At the tip of a screed's boom a welded carrier holds the lifting gear. This part closes its front.

- Datum: the boom's centreline and the top of the carrier's lower shelf, on which the part stands.
- An upper shelf, 10 mm thick, butts on its rear face from z = 160 to 170.
- A folded cap of 3 mm sheet closes the top. The cap's inside runs from 205 mm out at z = 200 to 150 mm out at z = 340, and then straight across.
- Vertical guide tubes stand behind it, their inner sides 212 mm from the centreline.
- Two 19 mm hoses, 50 mm either side of the centreline, come forward at z = 225, and two 12 mm looms between them at z = 198 and 252.
- A 5.2 kg valve block hangs on its front by two M8 screws, 150 mm to the right, at z = 200 and 275.
- Mass here must be balanced at the machine's tail.
- 60 a year.

Shelves and cap are already there; the plate joins their front edges, which makes the carrier stiffer in twist. For that, 5 mm of S355 is enough, and thin plate keeps mass off the boom's tip. It is laser-cut and welded in.

The outline follows the cap's inside, 410 mm wide below and 300 mm at the top, so the cap's whole front edge can be welded to it. A window of 160 × 80 mm with 15 mm corners passes the hoses and looms.

In a 5 mm plate an M8 thread has only four turns, too few for a valve block that hangs on a moving boom. Two 20 mm holes therefore take welded threaded bosses for the valve block's screws.

The part in FreeCAD (millimetres):

```python
"""Carrier front. Heights are from the ground: the lower shelf's top, the brief's z = 0, is at 900 here. Forward is -y, right is -x."""

import FreeCAD as App
import Part
from FreeCAD import Vector

BOOM_Z = 1125
BOSS_D = 20
SHELF_LOW = 888
CARRIER_SIDE = [(205, 1100), (150, 1240)]
BLOCK_BOLTS = [(-150, 1100), (-150, 1175)]
FRONT = Vector(0, -1, 0)
THICKNESS = 5


def polygon(corners):
    """A plate through corners (x, z) or (x, z, radius), from y = 0 forward."""
    points = [Vector(c[0], 0, c[1]) for c in corners]
    face = Part.Face(Part.makePolygon(points + points[:1]))
    plate = face.extrude(FRONT * THICKNESS)
    for x, z, radius in (c for c in corners if len(c) == 3 and c[2]):
        middle = Vector(x, -THICKNESS / 2, z)
        edges = [e for e in plate.Edges if e.CenterOfMass.distanceToPoint(middle) < 0.01]
        plate = plate.makeFillet(radius, edges)
    return plate


def symmetric(*corners):
    """The corners of one side, and back down the other."""
    return [*corners, *[(-c[0], *c[1:]) for c in reversed(corners)]]


def rect(x0, z0, x1, z1, radius=0):
    return polygon([(x0, z0, radius), (x1, z0, radius), (x1, z1, radius), (x0, z1, radius)])


def holes(d, *centres):
    return [Part.makeCylinder(d / 2, THICKNESS, Vector(x, 0, z), FRONT) for x, z in centres]


def carrier_outline(foot):
    knee, top = CARRIER_SIDE
    return polygon(symmetric((knee[0], foot), knee, (*top, 3)))


part = carrier_outline(SHELF_LOW + 12)
part = part.cut(rect(-80, BOOM_Z - 40, 80, BOOM_Z + 40, 15))
for hole in holes(BOSS_D, *BLOCK_BOLTS):
    part = part.cut(hole)

result = part
Part.show(result)
```
